Six balls carry torque between the race and the bell of a steered wheel's joint. The cage keeps them in one plane while the joint bends 40 degrees.

- Balls: 17 mm, on a 52.3 mm circle, evenly spaced.
- Race inside: a 49.1 mm sphere, 20 mm wide. Turned edgewise, with its tracks to the sides, it measures 46 mm and must go in that way.
- Bell outside: a 58.8 mm hollow sphere.
- The last ball goes in with the race tilted 74 degrees and the cage 37.
- The balls press along the joint's axis, hardest on one ball at full lock.
- Grease, -40 to 120 °C.
- 200,000 a year.

Race and bell leave a spherical shell: 58.7 mm outside and 49.2 mm inside, with 0.1 mm of play at each face and a 4.75 mm wall.

The windows are 17.01 mm along the axis, so they hold the balls closely in plane. Round the cage they are 22.7 mm. In use the balls wander about 1 mm each way, but with the cage tilted 37 degrees for the last ball they wander 2.7 mm, and that sets the length. The bars between windows taper to 2.2 mm at the inside at mid-length, and to 1.85 mm at their narrowest, 4 mm to either side, where the hollow sphere draws in. Corners of 5 mm radius strengthen them. A 29 mm width leaves 6 mm of rim on each side.

One mouth is opened to 47.6 mm to let the race in; its edge is 1.7 mm thick.

It is 16MnCr5, turned from tube, windows drilled and broached in opposite pairs, case hardened, then ground on spheres and windows. The hard skin resists the balls, and the core stays tough.

CAD program (OpenSCAD, mm):

```openscad
// Cage.

$fn = 96;

BALLS = 6;
CAGE_OUTSIDE = 58.7;
CAGE_INSIDE = 49.2;
CAGE_W = 29;
CAGE_MOUTH = 47.6;
WINDOW_L = 22.7;
WINDOW_W = 17.01;
WINDOW_R = 5;

RING_FN = 192;  // facets of the large radii

module ring_profile() {
    difference() {
        intersection() {
            circle(d = CAGE_OUTSIDE, $fn = RING_FN);
            translate([0, -CAGE_W / 2])
                square([CAGE_OUTSIDE, CAGE_W]);
        }
        circle(d = CAGE_INSIDE, $fn = RING_FN);

        // the wider mouth lets the race in edgewise
        translate([0, -CAGE_W])
            square([CAGE_MOUTH / 2, CAGE_W]);
    }
}

module window() {
    rotate([90, 0, 90])
        linear_extrude(height = 2 * CAGE_OUTSIDE, center = true)
            offset(r = WINDOW_R)
                square([WINDOW_L - 2 * WINDOW_R, WINDOW_W - 2 * WINDOW_R], center = true);
}

module cage() {
    difference() {
        rotate_extrude($fn = RING_FN)
            ring_profile();

        for (k = [0 : BALLS / 2 - 1])
            rotate([0, 0, k * 360 / BALLS])
                window();
    }
}

cage();
```
